A joint of our motion platform turns on two taper roller bearings, and their outer rings need a distance piece between them. Both rings sit in one straight 47 mm bore. Measured from the bore's inner shoulder, the first ring ends at 12 mm and the second must begin at 22 mm. The faces that look at each other are flat from 37.3 to 45 mm in diameter, where the rings' 1 mm outer corners begin.

A cover clamps the stack from the open end and can follow a few tenths of a millimetre. Preload is set before the cover goes on, by a nut on the shaft. Allow 13 kN along the bore, which covers the leg's peak thrust and the wedging of the tapers. The joint is greased and sealed. Rollers and cages must stay free. We need 300 a year.

The distance from 12 to 22 mm makes this a ring 10 mm long. Its faces must be parallel, or the second bearing sits askew. The exact length matters less, because the cover follows it and the shaft nut sets the preload.

It is turned from C45 tube, parted off and faced to length. The outside is 46.9 mm, so it slides into the 47 mm bore with 0.1 mm of play.

The bore is the free choice. At 41 mm it leaves a wall of 2.95 mm and stays well outside the rings' 37.3 mm inner edge, clear of the rollers. After the 0.5 mm chamfers, the end faces run from 42 to 45.9 mm. They touch the bearing rings from 42 to 45 mm, which is 205 mm². The 13 kN then presses them with 63 MPa, which is low for this steel.

The part in build123d (millimetres):

```python
"""Upper cup spacer. z = 0 is its end on the first ring, 12 mm from the bore's inner shoulder."""

from build123d import *

EDGE = 0.5  # lead-in chamfer
UP_NOSE = 10  # in this joint the outer rings stand so much closer together than CUP_GAP
TAPER_OD = 47
CUP_GAP = 20
CUP_RING_ID = 41
RING_PLAY = 0.1  # of a spigot or spacer in its bore


def contour(points, inside=False):
    """The same contour with its ends and standing corners chamfered."""
    way = -1 if inside else 1
    ends = [(points[0][0] - way, points[0][1]), *points, (points[-1][0] - way, points[-1][1])]
    out = []
    for before, (d, z, *own), after in zip(ends, ends[1:], ends[2:]):
        c = own[0] if own else EDGE
        if c and before[1] == z and after[0] == d and way * (d - before[0]) > 0:
            out += [(d - 2 * way * c, z), (d, z + c)]
        elif c and after[1] == z and before[0] == d and way * (d - after[0]) > 0:
            out += [(d, z - c), (d - 2 * way * c, z)]
        else:
            out.append((d, z))
    return out


def half_section(outside, inside=None):
    outer = contour(outside)
    inner = contour(inside, True) if inside else [(0, outer[0][1]), (0, outer[-1][1])]
    return Plane.XZ * Face(Wire.make_polygon([(d / 2, z) for d, z in outer + inner[::-1]]))


def straight(d, z0, z1, edge=EDGE):
    return [(d, z0, edge), (d, z1, edge)]


def cup_ring(nose):
    return straight(TAPER_OD - RING_PLAY, 0, CUP_GAP - nose), straight(CUP_RING_ID, 0, CUP_GAP - nose)


nose = UP_NOSE

with BuildPart() as spacer:
    revolve(half_section(*cup_ring(nose)), Axis.Z)

result = spacer.part
```
